This is the end piece of a prosthetic finger, with a touch sensor in its palm side. Origin on its joint; x toward the tip, y toward the back.

- The finger ends in a fork with an 8.3 mm gap, bushes for 2 mm pins, and cheeks that reach 4.8 mm past the joint. The tip must stop on them when it has opened to a 16 degree bend.
- A 1.9 mm link on the middle plane turns it by a 2 mm pin at (1.7, -3.6).
- The sensor platform, 7.7 mm wide, hinges on a 2 mm pin at (8.3, -2.5) and reaches x = 24.5. A second 2 mm pin, 7 mm ahead, holds it in.
- Its force resistor lies on a face 2.65 mm behind the hinge that rises 8 degrees toward the tip.
- Four 0.35 mm wires leave at the side: left on one finger, right on the other.
- 45 N on the pad, 18 mm from the joint. Sweat. 40 a year.

The link works on an arm of 3.53 mm at the least, so 45 N x 18 mm draws it with up to 230 N. That calls for a strong alloy round small pins: 7075, milled and anodised.

At the joint an 8 mm tongue, slotted 2.2 mm for the link, grows a small lobe round the link's pin. Behind it the body widens to 13.5 mm. Its shoulders are cut at 16 degrees, so that they lie flat on the fork's ends as a stop.

The sensor gets an 8 mm pocket, open to the palm and at the end, because the platform reaches past the metal. The pocket's floor follows the 8 degree slope. That leaves 4.4 mm of back over the hinge and still 1.7 mm near the tip.

One 2 mm hole runs right across for the wires, with a branch down to the pocket, so the same piece serves both fingers. Pin holes are 0.03 mm over size for bonding. The outer edges are rounded and faceted.

The part in FreeCAD (millimetres):

```python
"""Fingertip."""

import math
import FreeCAD as App
import Part
from FreeCAD import Vector


def polar(origin, radius, degrees):
    return (origin[0] + radius * math.cos(math.radians(degrees)), origin[1] + radius * math.sin(math.radians(degrees)))


def bearing(a, b):
    """The direction from a to b, in degrees."""
    return math.degrees(math.atan2(b[1] - a[1], b[0] - a[0]))


def carried(origin, turn, point):
    """Where a point of a piece lies, if the piece stands at origin and is turned."""
    return polar(origin, math.hypot(*point), turn + bearing((0, 0), point))


BOND = 0.03  # play of a seat for retaining compound: nothing is pressed into the thin 7075 walls, which would crack in sweat
TOOL_R = 1.6  # inside corners of milled pieces
FINGER_W = 13.5
TONGUE_W = 8
LINK_SLOT = 2.2
PIN_D = 2
PIN_BED = PIN_D + BOND
CURL_PIN, CURL_LOBE_R = polar((0, 0), 4, -65), 2.1  # the link keeps an arm of 3.5 or more
END_FACE, END_STOP = 4.8, 16  # so far beyond the end joint the tip's shoulders meet the middle phalanx, when it has opened to this angle
TIP_STEP, TIP_ROUND, TIP_FACET, TIP_TONGUE_R = 5.3, 1.5, 2.4, 4.3
SHOULDER = carried((0, 0), END_STOP, (END_FACE, 0))
TIP_SHOULDERS = [(-6, -9), (TIP_STEP, -9), (*polar(SHOULDER, (TIP_STEP - SHOULDER[0]) / math.sin(math.radians(END_STOP)), END_STOP - 90), 3.2), polar(SHOULDER, 8, END_STOP + 90), (-6, 9)]
TIP_OUTLINE = [(2, -5.3), (21.6, -4.7, 5), (22.2, 3.4, 3), (2, 5.07)]
TIP_FACETED = [*TIP_OUTLINE[:2], polar(TIP_OUTLINE[1], 18, bearing(*TIP_OUTLINE[1:3])), (2, 13)]  # the facet runs along the palm side and round the end
TIP_PIVOT, TIP_SLOPE, TIP_POCKET_END, TIP_SLOT_END = (8.3, -2.5), 8, -3, 6.4  # the first is the platform's hinge
KEEPER_AT = 7
TIP_KEEPER = polar(TIP_PIVOT, KEEPER_AT, 0)
TIP_WIRE_AT, TIP_WIRE_D = (11.5, 2.2), 2
PLATFORM_UNDER = 1.8
FSR_T = 0.35
PUCK_T = 0.5
SENSOR_FLOOR = PLATFORM_UNDER + PUCK_T + FSR_T


def outline(corners):
    """A polygon; a third number rounds its corner."""
    points = [Vector(c[0], c[1], 0) for c in corners]
    bends = []
    for i, corner in enumerate(corners):
        p = points[i]
        if len(corner) > 2:
            radius = corner[2]
            back = (points[i - 1] - p).normalize()
            ahead = (points[(i + 1) % len(points)] - p).normalize()
            half = back.getAngle(ahead) / 2
            reach = radius / math.tan(half)
            middle = p + (back + ahead).normalize() * (radius / math.sin(half) - radius)
            bends.append((p + back * reach, middle, p + ahead * reach))
        else:
            bends.append((p,))
    edges = []
    for bend, following in zip(bends, bends[1:] + bends[:1]):
        if len(bend) > 1:
            edges.append(Part.Arc(*bend).toShape())
        edges.append(Part.LineSegment(bend[-1], following[0]).toShape())
    return Part.Face(Part.Wire(edges))


def extrude_both(face, amount):
    """Extrude a face on XY by the amount each way."""
    return face.translated(Vector(0, 0, -amount)).extrude(Vector(0, 0, 2 * amount))


def cross_pin(point, d):
    """A cylinder across the whole width of the finger."""
    return Part.makeCylinder(d / 2, 2 * FINGER_W, Vector(*point, -FINGER_W))


def rims(part):
    """The outer edges of the lowest and highest faces, beyond the step."""
    return [e for e in part.Edges if abs(e.CenterOfMass.z) > FINGER_W / 2 - 0.01 and e.CenterOfMass.x > TIP_STEP]


def open_slot(closed, beyond, width, radius=TOOL_R):
    """Seen from the finger's back: a slot from its closed end to beyond the piece."""
    return [(closed, -width / 2, radius), (beyond, -width / 2), (beyond, width / 2), (closed, width / 2, radius)]


TIP_FLOOR = polar(TIP_PIVOT, SENSOR_FLOOR, 90 + TIP_SLOPE)  # the sloping face passes here
TIP_POCKET = open_slot(TIP_POCKET_END, 25, TONGUE_W)
LOBE_TANGENT = bearing((0, 0), CURL_PIN) - math.degrees(math.acos((TIP_TONGUE_R - CURL_LOBE_R) / math.hypot(*CURL_PIN)))
LOBE_END = 2 * bearing(polar(CURL_PIN, CURL_LOBE_R, -80), (TIP_STEP, -5.1)) - 100  # the underside cuts the lobe at -80 degrees and leaves it here
TIP_TONGUE = [polar((0, 0), TIP_TONGUE_R, LOBE_TANGENT), polar(CURL_PIN, CURL_LOBE_R, LOBE_TANGENT), polar(CURL_PIN, CURL_LOBE_R, LOBE_END), (TIP_STEP, -5.1), (TIP_STEP, TIP_TONGUE_R), (0, TIP_TONGUE_R)]


def tip_facets():
    facets = extrude_both(outline(TIP_FACETED), FINGER_W / 2)
    return facets.makeChamfer(TIP_FACET, rims(facets))


def tip_tongue():
    a, b, c, d, e, f = [Vector(*p, 0) for p in TIP_TONGUE]
    lobe_middle = Vector(*polar(CURL_PIN, CURL_LOBE_R, (LOBE_TANGENT + LOBE_END) / 2), 0)
    profile = Part.Wire([
        Part.LineSegment(a, b).toShape(),
        Part.Arc(b, lobe_middle, c).toShape(),
        Part.LineSegment(c, d).toShape(),
        Part.LineSegment(d, e).toShape(),
        Part.LineSegment(e, f).toShape(),
        Part.Arc(f, Vector(-TIP_TONGUE_R, 0, 0), a).toShape(),
    ])
    return extrude_both(Part.Face(profile), TONGUE_W / 2)


def link_slot():
    r = LINK_SLOT / 2
    end = TIP_SLOT_END + LINK_SLOT / 4  # the tip of the round end
    a, b = Vector(-8, -10, -r), Vector(end - r, -10, -r)
    c, d = Vector(end - r, -10, r), Vector(-8, -10, r)
    profile = Part.Wire([
        Part.LineSegment(a, b).toShape(),
        Part.Arc(b, Vector(end, -10, 0), c).toShape(),
        Part.LineSegment(c, d).toShape(),
        Part.LineSegment(d, a).toShape(),
    ])
    return Part.Face(profile).extrude(Vector(0, 20, 0))


tip = extrude_both(outline(TIP_OUTLINE), FINGER_W / 2)
tip = tip.makeFillet(TIP_ROUND, rims(tip))
tip = tip.common(tip_facets())
tip = tip.cut(extrude_both(outline(TIP_SHOULDERS), FINGER_W))
tip = tip.fuse(tip_tongue()).removeSplitter()

floor = App.Placement(Vector(*TIP_FLOOR, 0), App.Rotation(Vector(0, 0, 1), TIP_SLOPE) * App.Rotation(Vector(1, 0, 0), 90))
pocket = outline(TIP_POCKET).extrude(Vector(0, 0, 15))
tip = tip.cut(pocket.transformed(floor.toMatrix()))
tip = tip.cut(link_slot())

for point in [(0, 0), CURL_PIN, TIP_PIVOT, TIP_KEEPER]:
    tip = tip.cut(cross_pin(point, PIN_BED))
tip = tip.cut(cross_pin(TIP_WIRE_AT, TIP_WIRE_D))
tip = tip.cut(Part.makeCylinder((TIP_WIRE_D - 0.2) / 2, 6, Vector(*TIP_WIRE_AT, 0), Vector(*polar((0, 0), -1, 90 + TIP_SLOPE), 0)))

result = tip.removeSplitter()
Part.show(result)
```
